In a vacuum chamber, lamps of 3 kW in all shine up at a plate that heats the 200 mm wafer lying on it.

Datum: chamber axis and the wafer's underside.

- Up to 250 °C, even across the wafer, in oxygen and fluorine radicals at 1 to 6 Torr.
- Rests on three Ø3 quartz pins at radius 79, at 30°, 150° and 270°. Their tops are 5 mm below the wafer.
- Three Ø3 lift pins pass at radius 92, at 0°, 120° and 240°.
- The lift pins' carrier rises to 9 mm below the wafer.
- Two temperature probes with Ø3 × 12 tips come in from the 270° side, 20 mm either side of the axis and 5 mm below the wafer. The tips end 75 mm from the cross axis and must be held in good contact.
- The wafer has a 1 mm notch and should cover the plate.
- 24 a year.

Even heat calls for a good conductor, so the plate is 6061 aluminium, milled on both sides. Hard anodising resists the radicals and darkens the underside for the lamps.

At 8 mm it stays 1 mm above the raised pin carrier. It weighs 0.65 kg and stores 0.59 kJ/K, so 3 kW warms it by 5 K/s at most. The diameter is 196 mm. The wafer overhangs by 2 mm, and even its notch doesn't bare the plate.

The rest pins enter slots 3 mm deep from below. From cold to 250 °C the plate grows 79 × 23.6e-6 × 230 = 0.43 mm at their radius. The slots are therefore radial, 6 mm long and 3.2 mm wide: the plate grows freely and stays centred.

Lift pins pass through 5 mm holes. Each probe has a 3.1 mm well from the rim, left bare, and an M3 set screw from above that presses the tip onto metal. The screw's hole ends in the well, 5 mm below the plate's top. If it ran on through the 1.5 mm floor of the well, the lamps would shine on the tip and it would read too hot.

The model, in OpenSCAD:

```openscad
// Platen.
// Takes the lamps' light, and spreads its heat under the whole wafer; it grows freely on the rest pins, in radial slots.
// z = 0 is the top of the chamber's base plate, 43 mm below the wafer's underside.

$fn = 96;

TRANSFER_Z = 1024;
CHAMBER_Z = 975;
BODY_R = 165;
SLIT_Z = TRANSFER_Z - CHAMBER_Z;
PLATEN_D = 196;  // wafer chuck 200
PLATEN_T = 8;
PLATEN_TOP = SLIT_Z - 6;
PROBE_D = 3;
PROBE_L = 90;
PROBE_Z = PLATEN_TOP - 5;
PROBE_SPAN = 40;
PROBE_TIP_L = 12;
PROBE_PLAY = 0.1;
LIFT_PIN_R = 92;
REST_PIN_R = 79;
REST_PIN_TOP = PLATEN_TOP - 5;
QUARTZ_PIN_D = 3;
PROBE_SCREW_D = 3;

foot = PLATEN_TOP - PLATEN_T;
eps = 0.01;

module bore(d) {
    translate([0, 0, foot - eps])
        cylinder(d = d, h = PLATEN_T + 2 * eps);
}

module slot(length, width, height) {
    linear_extrude(height)
        hull()
            for (side = [-1, 1])
                translate([side * (length - width) / 2, 0])
                    circle(d = width);
}

module platen() {
    difference() {
        translate([0, 0, foot])
            cylinder(d = PLATEN_D, h = PLATEN_T, $fn = 360);

        for (a = [0, 120, 240])
            rotate([0, 0, a])
                translate([LIFT_PIN_R, 0, 0])
                    bore(QUARTZ_PIN_D + 2);

        for (a = [30, 150, 270])
            rotate([0, 0, a])
                translate([REST_PIN_R, 0, foot - eps])
                    slot(QUARTZ_PIN_D + 3, QUARTZ_PIN_D + 0.2, REST_PIN_TOP - foot + eps);

        for (x = [-PROBE_SPAN / 2, PROBE_SPAN / 2]) {
            // masked in anodising
            translate([x, -BODY_R, PROBE_Z + PROBE_PLAY / 2])
                rotate([-90, 0, 0])
                    cylinder(d = PROBE_D + PROBE_PLAY, h = PROBE_L + 2);

            // ends in the well, whose floor keeps the lamps' light off the tip
            translate([x, PROBE_L - PROBE_TIP_L / 2 - BODY_R, PROBE_Z])
                cylinder(d = PROBE_SCREW_D, h = PLATEN_TOP - PROBE_Z + eps);
        }
    }
}

platen();
```
